- One of a pair on which a grill's ash drawer slides and is guided sideways.
- Datum: underside of the firebox floor, on the drawer's centre line.
- Drawer: 390 wide, 690 long, underside at 31. Full of ash it weighs about 7 kg, half of it on each side. It needs 2 of play sideways.
- Insulation below reaches up to 26.5 and is slid in after this part is fitted.
- Front: fixed to the inner face of the front wall. Back: passes through a 21 × 21 window in the back wall. The walls' inner faces are 741 apart and the walls are 1.5 thick.
- It runs some 200 K hotter than the walls, in ash and dry heat.
- 600 a year, two per grill.

An angle does both jobs: the flat leg carries the drawer and the upright leg guides it. Stock stainless 304 angle, 20 × 20 × 3, only has to be sawn.

With 35 N at mid-span the bending moment is 35 × 742 / 4 = 6.5 N m. The angle's section modulus is about 290 mm³, which gives 22 MPa and a sag of 0.4 mm. A flat 20 × 3 strip would see over 200 MPa. The 3 mm leg under the drawer leaves 1.5 mm above the insulation, more than the sag.

At 200 K it grows 742 × 0.000017 × 200 = 2.5 mm. It is therefore fixed at the front only, and cut 745.5 long, so that its back end already stands 3 mm through the window when cold and cannot catch behind the wall.

CAD program (FreeCAD, mm):

```python
"""Runner, its length along Z and Y upward.

The origin is the angle's outer lower corner, at half its length. In the grill
this corner lies 28 above the underside of the firebox floor and 200 to the
side of the drawer's centre line.
"""

import FreeCAD as App
import Part
from FreeCAD import Vector

SHEET = 1.5
BOX_L = 690
WELL_Y = BOX_L + 2
RIM_W = 30
WALL_INSET = 4
FIREBOX_Y = WELL_Y + 2 * (RIM_W - WALL_INSET)
RUNNER_L = FIREBOX_Y + SHEET
RUNNER = 20
RUNNER_T = 3

points = [
    Vector(x, y, -RUNNER_L / 2)
    for x, y in [
        (0, 0),
        (RUNNER, 0),
        (RUNNER, RUNNER_T),
        (RUNNER_T, RUNNER_T),
        (RUNNER_T, RUNNER),
        (0, RUNNER),
        (0, 0),
    ]
]
profile = Part.Face(Part.makePolygon(points))
result = profile.extrude(Vector(0, 0, RUNNER_L))

Part.show(result)
```
